The electronics of a 200 m underwater vehicle live in this tube, under 2 MPa from outside, in fresh and sea water. Build rate is 600 a year.

All lengths run from the front end; the rear end is at 180 mm.
- End caps: spigots 19 mm long, 95.3 mm across for the first 6.7 mm and 93.9 mm across where each carries two O-rings of 91 mm bore and 2 mm cord, centred 10.8 and 15.3 mm from the tube's end. Four M3 countersunk screws enter each spigot radially, 4.5 mm from the end, at 45° to the vertical.
- Connector on the underside at 117 mm: M8 thread, 13.6 mm flange with a face seal, held by a nut inside the tube.
- The vehicle's shell has saddles of 49.1 mm radius at 47 and 147 mm.
- Sprung heat pads slide in along the bore and rest between 35 and 145 mm.

A snagged tether can pull the caps apart with 1,275 N. Keep it light: every gram needs foam.

External pressure makes this a buckling problem. With a 94 mm bore and a 2 mm wall over the whole 180 mm, collapse comes at 2.42·69,000·(2/96)^2.5/(0.93·1.81) ≈ 6.2 MPa, three times the load. Hoop stress is only 2·98/4 = 49 MPa, so 6061-T6 is ample, and turning gives the smooth round bore that seals and heat pads need.

The outside is 98 mm where the saddles lie. It stays at 100 mm at both ends, for the countersinks, and in a band round the connector, where a 14 mm flat is milled for its face seal.

An O-ring dragged over a screw hole would be cut. So each mouth is opened to 95.4 mm for 7 mm, wider than the free ring's 95 mm, and a short cone then squeezes the ring into the bore, past the holes. The tether's pull puts 319 N on each of four screws. Anodising protects the tube from sea water.

CAD program (CadQuery, mm):

```python
"""Hull tube. z runs aft and y down; the tube's front end lies at z = 88, its rear end at z = 268."""

import cadquery as cq

HULL_D, HULL_BORE, HULL_FRONT, HULL_REAR = 100, 94, 80, 276
CAP_T = 8
CAP_SCREW_Z, CAP_SCREW_ANGLES = 12.5, (45, 135, 225, 315)
MOUTH_D, MOUTH_L, MOUTH_CONE = 95.4, 7, 1.8  # the tube's mouths are wider than the O-rings until past the screws' holes
RELIEF_D, RELIEFS = 98, ((111, 194), (216, 245))  # between its seats the tube is turned thin, round a smooth bore; it buckles at three times the rated depth
SOCKET_Y = 205
SOCKET_SEAT = 49.3

SCREW_HOLE_D, SCREW_SINK_D, SCREW_HOLE_DEPTH = 3.4, 6.9, 6
SOCKET_HOLE_D, SOCKET_HOLE_DEPTH = 8.1, 5
SOCKET_SEAT_D = 14

TUBE_FRONT, TUBE_REAR = HULL_FRONT + CAP_T, HULL_REAR - CAP_T
HULL_TUBE = [(HULL_BORE / 2, TUBE_FRONT + MOUTH_L + MOUTH_CONE), (MOUTH_D / 2, TUBE_FRONT + MOUTH_L), (MOUTH_D / 2, TUBE_FRONT), (HULL_D / 2, TUBE_FRONT),
             *[p for z0, z1 in RELIEFS for p in ((HULL_D / 2, z0), (RELIEF_D / 2, z0), (RELIEF_D / 2, z1), (HULL_D / 2, z1))],
             (HULL_D / 2, TUBE_REAR), (MOUTH_D / 2, TUBE_REAR), (MOUTH_D / 2, TUBE_REAR - MOUTH_L), (HULL_BORE / 2, TUBE_REAR - MOUTH_L - MOUTH_CONE)]

tube = cq.Workplane("XZ").polyline(HULL_TUBE).close().revolve(360, (0, 0, 0), (0, 1, 0))

# the socket's flat seat and its hole
socket = cq.Workplane("XZ", origin=(0, SOCKET_SEAT, SOCKET_Y))
tube = tube.cut(socket.circle(SOCKET_SEAT_D / 2).extrude(-3))
tube = tube.cut(cq.Workplane("XZ", origin=(0, SOCKET_SEAT + 0.6, SOCKET_Y)).circle(SOCKET_HOLE_D / 2).extrude(SOCKET_HOLE_DEPTH + 0.6))

# countersunk holes for the caps' screws, drilled inwards
screw_hole = (
    cq.Workplane("XY")
    .polyline([
        (HULL_D / 2 + 0.6, 0),
        (HULL_D / 2 + 0.6, SCREW_SINK_D / 2),
        (HULL_D / 2, SCREW_SINK_D / 2),
        (HULL_D / 2 - (SCREW_SINK_D - SCREW_HOLE_D) / 2, SCREW_HOLE_D / 2),
        (HULL_D / 2 - SCREW_HOLE_DEPTH, SCREW_HOLE_D / 2),
        (HULL_D / 2 - SCREW_HOLE_DEPTH, 0),
    ])
    .close()
    .revolve(360, (0, 0, 0), (1, 0, 0))
)
for z in (HULL_FRONT + CAP_SCREW_Z, HULL_REAR - CAP_SCREW_Z):
    for a in CAP_SCREW_ANGLES:
        tube = tube.cut(screw_hole.rotate((0, 0, 0), (0, 0, 1), a).translate((0, 0, z)))

result = tube
```
